- Covers the front strip of a carrier vehicle's roof, under the foot of a welded load rack.
- Datum: middle of the body's front edge, on top of the supporting ledges; y runs back.
- Support: side flanges from x 183 to 205 on both sides, and a cross beam from y 0 to 56.
- The body is 410 wide. The next roof sheet starts at y 86 and is pulled out sideways for service.
- A rack tube lies across the cover from y 35 to 55. The rack's M6 screws pass through at x ±192, y 70, into fixed nuts. Rack and body may each be out of place, by 1.5 in all.
- A cable with a plug 14.5 across comes down at x 166, y 22, and is sealed there afterwards. The cross beam has a hole 24 across below, on the same centre.
- Dry hall, hand contact, 200 a year.

This strip is trapped under the rack, so it needs no screws of its own: the rack's two front screws clamp it to the flanges. A flat laser-cut blank of 1.5 mm DC01, powder coated, is enough, because ledges carry it on three sides and the rack's load passes straight through its thickness.

It is 410 x 85, which leaves a 1 mm seam so the next sheet can slide without scraping. The screw holes are 9 mm for M6. That gives 1.5 mm each way, as much as the two weldments may be out.

The cable hole is 20 mm, so the 14.5 mm plug passes before a split grommet closes round the cable. The corners have a 2 mm radius for the hands.

The model, in CadQuery:

```python
"""Front cover."""

import cadquery as cq

SIDES = (1, -1)  # left, right
LOOSE = {4: 5, 6: 9}  # holes that meet nuts in a weldment
PLUG_GROMMET = (20, 16)
WIDTH = 410
SKIN = 1.5
FLANGE_X = 192
COVER_SEAMS, COVER_GAP = (86, 369), 1  # the middle cover slides out from under the rack
TUBE = 20
FRAME_Y = (45, 410)
FOOT_HOLE = 15
FOOT_Y = FRAME_Y[0] + TUBE / 2 + FOOT_HOLE
RACK_LEAD = (166, 22)

FOOT_SCREWS = [(side * FLANGE_X, FOOT_Y) for side in SIDES]
end = COVER_SEAMS[0] - COVER_GAP

cover = (
    cq.Workplane("XY")
    .box(WIDTH, end, SKIN, centered=(True, False, False))
    .edges("|Z")
    .fillet(2)
    .faces(">Z")
    .workplane(origin=(0, 0, 0))
    .pushPoints(FOOT_SCREWS)
    .hole(LOOSE[6])
    .faces(">Z")
    .workplane(origin=(0, 0, 0))
    .pushPoints([RACK_LEAD])
    .hole(PLUG_GROMMET[0])
)

result = cover
```
